A round column, 165 mm outside, has a hand hole near its foot for plugging in an air tube, and this piece closes it against dust and knocks. The hole is a slot 110 mm tall and 70 mm wide, with an M5 tapped hole 64 mm above and below its centre; the foot plate lies 105 mm below that centre, and welded gussets start 42° round the column to either side. It carries no load, comes off only for service, and 300 are wanted each year.

With no load to carry, the cover only has to lie close on the pipe and survive a kick. A 2 mm sheet of S235 is enough. It is laser-cut flat with its two holes, then rolled to an inside radius of 82.5 mm, the column's own.

It is 150 mm tall, so it laps the slot by 20 mm above and below and leaves 11 mm from each screw's centre to the edge. Round the column it spans 62°. That laps the slot by about 8 mm a side and ends 11° short of the gussets, clear of their welds.

Two 5.5 mm holes pass the M5 screws on the column's 128 mm pitch. Both lie on the centre line, where the rolled sheet sits squarely under the screw heads.

The part in build123d (millimetres):

```python
"""Hatch cover. One long edge lies along Y; it curls down from there."""

from build123d import *

CLEAR = {4: 4.5, 5: 5.5, 6: 6.6, 8: 9, 12: 13.5, 16: 18, 20: 22}
COLUMN_D = 165
COLUMN_R = COLUMN_D / 2
HATCH_T, HATCH_H, HATCH_ARC, HATCH_PITCH = 2, 150, 62, 128

with BuildPart() as piece:
    with BuildSketch(Plane.YZ):
        Rectangle(HATCH_H, HATCH_T, align=(Align.CENTER, Align.MIN))
    revolve(axis=Axis((0, 0, -COLUMN_R), (0, 1, 0)), revolution_arc=HATCH_ARC)
    with Locations(Pos(0, 0, -COLUMN_R) * Rot(0, HATCH_ARC / 2, 0) * Pos(0, 0, COLUMN_R)), GridLocations(0, HATCH_PITCH, 1, 2):
        Hole(CLEAR[5] / 2, 2 * HATCH_T)

result = piece.part
```
